A thyristor's gate is fired through a small isolating transformer; this is its magnetic core.
- Two windings of 36 turns, one over the other, each in a single layer 0.45 mm high. The outer wire is 0.45 mm over its insulation.
- Pulse: 16 V for 20 µs at 5 kHz; the core is reset between pulses. It must not saturate warm: 0.3 T at most.
- The inner winding is ordinary enamelled wire laid straight on the core, so nothing may cut it.
- Room for the wound core, standing with its axis upright: 17.5 mm square, 14.5 mm high.
- It is potted in resin, in cabinet air up to 45 °C.
- 20,000 a year, two in each unit.

Pulses of 20 µs call for a material with low eddy losses, so the core is manganese-zinc ferrite, pressed and fired. A closed ring has no joint and no air gap.

The pulse sets the section. At 0.25 T the core needs 16 × 20 µs / (36 × 0.25) = 36 mm². A ring 14 outside, 8 inside and 12 high has 3 × 12 = 36 mm².

The bore sets the windings. Inside the epoxy coat, at most 0.2 mm thick, and the first layer, the second layer's wire centres lie on a 6.25 mm circle, 19.6 mm round. Its 36 turns take 36 × 0.45 = 16.2 mm, so one layer fits with gaps for the ends.

With the coat and both layers the ring grows to 16.2 across and 14.2 high, inside the room given. The height carries much of the section, which keeps the footprint small.

Edges are rounded to 0.5 mm and the ring is coated with epoxy, so the enamelled wire bends over a smooth, insulating surface. The sizes drawn are the bare ferrite's; the coat comes on top.

The part in OpenSCAD (millimetres):

```openscad
// Ferrite ring without its coat, axis upright. z = 0 is the top of the circuit board; the ring begins 6.7 above it.
// layers = 0 draws the ring alone, 1 or 2 its outline with so many windings on it.

$fn = 96;

RING_OD = 14;
RING_ID = 8;
RING_H = 12;
WRAP = 0.45;
HEADER_Z = [4.3, 5.3];
STAND_H = 0.5;
RING_R = (RING_OD + RING_ID) / 4;
RING_Z = HEADER_Z[1] + STAND_H + 2 * WRAP + RING_H / 2;
layers = 0;

grow = layers * WRAP;

module rectangle_rounded(size, r) {
    offset(r = r)
        offset(delta = -r)
            square(size, center = true);
}

module ring() {
    rotate_extrude()
        translate([RING_R, RING_Z])
            rectangle_rounded([(RING_OD - RING_ID) / 2 + 2 * grow, RING_H + 2 * grow], 0.5 + grow);
}

ring();
```
